Please design the seal for a service hatch above the power electronics of a spraying drone. Rain and rinse water reach the deck around it.

The datum is the hatch's centre. The opening is a hexagon, 140 mm across its flats, with flats at x = ±70 and corners rounded to 24 mm. A flat lid covers x ±78 and y -102 to +86. It is held 3.5 mm above the deck by round spacers, 8 mm in diameter, at (±70, 45) and (±70, -95), with a screw through each. Between the screws the lid may bow up by 0.2 mm.

The lid is opened only for repairs, and the seal should stay on the deck when it is. The power board is then lifted out through the opening; its six sockets reach 69.5 mm from the centre, one toward each flat. 200 a year.

The lid's spacers fix the gap at 3.5 mm, so the free thickness sets the squeeze. Soft closed-cell foam of 5 mm, which does not soak up water, is pressed by 30% at the spacers, and still by 26% where the lid bows up 0.2 mm. An adhesive back keeps it on the deck. It is cut flat from sheet in one piece, so there is no joint to leak.

The band follows the hexagon. It covers 6 mm of deck all round, and its inner edge is flush with the opening, 70 mm from the centre. The power board's sockets reach 69.5 mm, so they pass the foam with 0.5 mm to spare. With a lip of 1 mm into the opening, the edge would lie at 69 mm: each socket would drag on 0.5 mm of foam as the board is lifted out, and might pull the band off the deck.

The two rear spacers fall right on the band at its corners. A hole of 8.5 mm for each leaves only about 2 mm of foam on the deck toward the opening, and would break through the band's outer edge. I therefore add a round pad of 16 mm at each, so that foam also closes round the outside of the spacer. The two front spacers lie clear of the band and need nothing.

The model, in OpenSCAD:

```openscad
// Hatch seal.

$fn = 96;

ARMS = 6;
SPACER_D = 8;
SEAL_T = 5;
TRAY_Y = -25;
TRAY_SCREW = 70;
HATCH_R = 70;
HATCH_CORNER = 24;
// flush with the opening, so that the board's sockets pass
HATCH_SEAL_IN = 0;
HATCH_SEAL_OUT = 6;

eps = 0.01;

function grid(width, length) =
    [for (i = [1, -1], j = [1, -1]) [i * width / 2, j * length / 2]];

TRAY_SCREWS = [for (p = grid(2 * TRAY_SCREW, 2 * TRAY_SCREW)) [p[0], TRAY_Y + p[1]]];

// With flats at x = ±to_side.
module hexagon(to_side, corner) {
    offset(r = corner)
        rotate(180 / ARMS)
            circle(r = (to_side - corner) / cos(180 / ARMS), $fn = ARMS);
}

beside = [for (p = TRAY_SCREWS) if (p[1] > 0) p];

module seal() {
    difference() {
        linear_extrude(height = SEAL_T)
            union() {
                hexagon(HATCH_R + HATCH_SEAL_OUT, HATCH_CORNER + HATCH_SEAL_OUT);
                for (p = beside)
                    translate(p) circle(r = SPACER_D);
            }
        translate([0, 0, -eps])
            linear_extrude(height = SEAL_T + 2 * eps) {
                for (p = beside)
                    translate(p) circle(r = SPACER_D / 2 + 0.25);
                hexagon(HATCH_R - HATCH_SEAL_IN, HATCH_CORNER - HATCH_SEAL_IN);
            }
    }
}

seal();
```
